Hot coffee shoots up a central tube in the upper chamber of a stovetop pot, and users lift the lid to watch, so the tube's end must be closed and the brew sent out sideways. The tube is 12 mm outside and 11 mm inside. Below its end, two side outlets of 4.5 mm are centred at 8 mm and must stay clear; the lid is 16 mm above. The brew arrives at up to 1.5 bar, the part stays on for good, and 50,000 are made a year.

The jet pushes up on the cap's whole bore with at most 0.15 x π x 6.05² = 17 N, so a thin cup is strong enough. I draw it in two steps from 0.5 mm stainless steel 304, the same thickness as the tube's wall, which suits the weld between them.

Its bore is 12.1 mm, 0.05 mm a side over the tube, so it slips on and centres itself. The inside corner has a 3 mm radius. The tube's end meets that curve after 3.5 mm, which sets the depth without a gauge.

The skirt then ends 2.2 mm above the outlets' upper edges and leaves them free. The top stands 3 mm above the tube's end, far below the lid. Tumbling rounds the trimmed edge, and there are no undercuts to clean.

The part in CadQuery (millimetres):

```python
"""Riser cap, closed end up; z = 0 is where the inside corner begins, 0.55 mm below the tube's end."""

import cadquery as cq

SEAM = 0.05  # play a side where one piece is set in another before it is welded or rolled in
TUBE_R = 6
TUBE_T = 0.5
CAP_CORNER = 3
CAP_LAP = 3

t = TUBE_T
bore_r = TUBE_R + SEAM
flat_r = bore_r - CAP_CORNER

result = (
    cq.Workplane("XZ")
    .moveTo(0, CAP_CORNER + t)
    .lineTo(flat_r, CAP_CORNER + t)
    .tangentArcPoint((bore_r + t, 0), relative=False)
    .lineTo(bore_r + t, -CAP_LAP)
    .lineTo(bore_r, -CAP_LAP)
    .lineTo(bore_r, 0)
    .tangentArcPoint((flat_r, CAP_CORNER), relative=False)
    .lineTo(0, CAP_CORNER)
    .close()
    .revolve(360, (0, 0, 0), (0, 1, 0))
)
```
